The sun gear at the heart of a robot finger's hinge, 1,500 a year. Measure z along its axis from the joint's middle (mm).

It has 9 teeth and drives three planets of 12 teeth, module 0.3, 25 degrees, shift 0.42, at 3.36 from its axis; their teeth span z ±4.1. It runs in two ball bearings, 2 × 4 × 1.2, whose inner faces lie at z ±4.45. Their inner rings are 2.6 across, and nothing turning with the sun may touch more than that. The carrier discs between gear and bearings begin at z ±4.15 and have 3.5 holes.

On the lower side a gear wheel with a 1.99 bore, flat at 0.8 from the centre, is pressed on from z −5.65 to −7.7. On the upper side a 3 mm disc magnet is glued on at z 5.8.

Peak torque is 49 mN m, speed about 2,300 rpm. End play of the whole group is 0.1, so axial faces matter.

A 9-tooth gear of module 0.3 has a root only 2.2 mm across, so gear and shaft have to be one piece. I make it from 42CrMo4 bar: journals turned on both ends, teeth hobbed, then hardened, and journals and flat ground.

The full teeth span z ±4.1, like the planets'. Beyond them, up to z ±4.45, the tooth ends are turned down to 2.6 mm. They become the shoulders that meet the bearings' inner rings and nothing else, and they pass freely through the discs. I hold both shoulders to ±0.02 mm, because they eat into the 0.1 mm of end play.

The journals are 2.004 mm, a light press in the bearings. At 49 mN m the round journal sees 16T / πd³ = 31 MPa in shear, and about a third more where the flat is cut. A flat at 0.8 mm from the centre takes the torque from the wheel, so the press only has to keep it in place. The teeth have a shift of 0.37.

The part in CadQuery (millimetres):

```python
"""Sun. The ends of its teeth are turned down, to bear on the bearings' inner rings alone."""

import math
import cadquery as cq

COVER_Z = 9.5
MODULE, PRESSURE_ANGLE, ADDENDUM, BACKLASH = 0.3, 25, 0.9, 0.02
SUN = (9, 0.37, MODULE)
FIXED_TEETH_Z = 4.1
CARRIER_Z = 4.15
JOURNAL_PRESS = 0.004
GEAR_Z = 6.7
GEAR_WIDTH = 1
SUN_HUB_D = 4
SUN_FLAT = 0.8
SUN_BEARING = (2, 4, 1.2)  # bore, outside, width
ABUTMENT_D = 2.6
LIP = 0.3
MAGNET_Z = 5.8
SUN_BEARING_Z = CARRIER_Z + LIP
CARRIER_END = SUN_BEARING_Z + SUN_BEARING[2]


def polar(radius, angle):
    return radius * math.cos(math.radians(angle)), radius * math.sin(math.radians(angle))


def rod(d, z0, z1):
    return cq.Workplane("XY", origin=(0, 0, z0)).circle(d / 2).extrude(z1 - z0)


def tip_diameter(teeth, shift, module):
    return module * (teeth + 2 * shift + 2 * ADDENDUM)


def gear_outline(teeth, shift, module, angle=PRESSURE_ANGLE, backlash=BACKLASH):
    """Involute teeth with one tooth on +X, each flank an arc."""
    alpha = math.radians(angle)
    pitch = module * teeth / 2
    base = pitch * math.cos(alpha)
    root, tip = pitch + module * (shift - 1.25), tip_diameter(teeth, shift, module) / 2
    middle = (base + tip) / 2
    thick = module * (math.pi / 2 + 2 * shift * math.tan(alpha)) - backlash

    def flank(radius, k, side):
        roll = math.acos(min(base / radius, 1))
        half = thick / (2 * pitch) + math.tan(alpha) - alpha - math.tan(roll) + roll
        return polar(radius, 360 * k / teeth + side * math.degrees(half))

    outline = cq.Workplane("XY").moveTo(*flank(root, -1, 1))
    for k in range(teeth):
        outline = (
            outline.lineTo(*flank(root, k, -1))
            .lineTo(*flank(base, k, -1))
            .threePointArc(flank(middle, k, -1), flank(tip, k, -1))
            .lineTo(*flank(tip, k, 1))
            .threePointArc(flank(middle, k, 1), flank(base, k, 1))
            .lineTo(*flank(root, k, 1))
        )
    return outline.close()


journal = (
    rod(SUN_BEARING[0] + JOURNAL_PRESS, -GEAR_Z - GEAR_WIDTH, MAGNET_Z)
    .faces("|Z")
    .edges()
    .chamfer(0.15)
)
flat = cq.Workplane("XY", origin=(SUN_FLAT, -SUN_HUB_D, -COVER_Z)).box(
    SUN_HUB_D - SUN_FLAT, 2 * SUN_HUB_D, COVER_Z - CARRIER_END, centered=False
)

sun = (
    gear_outline(*SUN)
    .extrude(SUN_BEARING_Z, both=True)
    .intersect(rod(ABUTMENT_D, -COVER_Z, COVER_Z))
    .union(gear_outline(*SUN).extrude(FIXED_TEETH_Z, both=True))
    .union(journal)
    .cut(flat)
)

result = sun
```
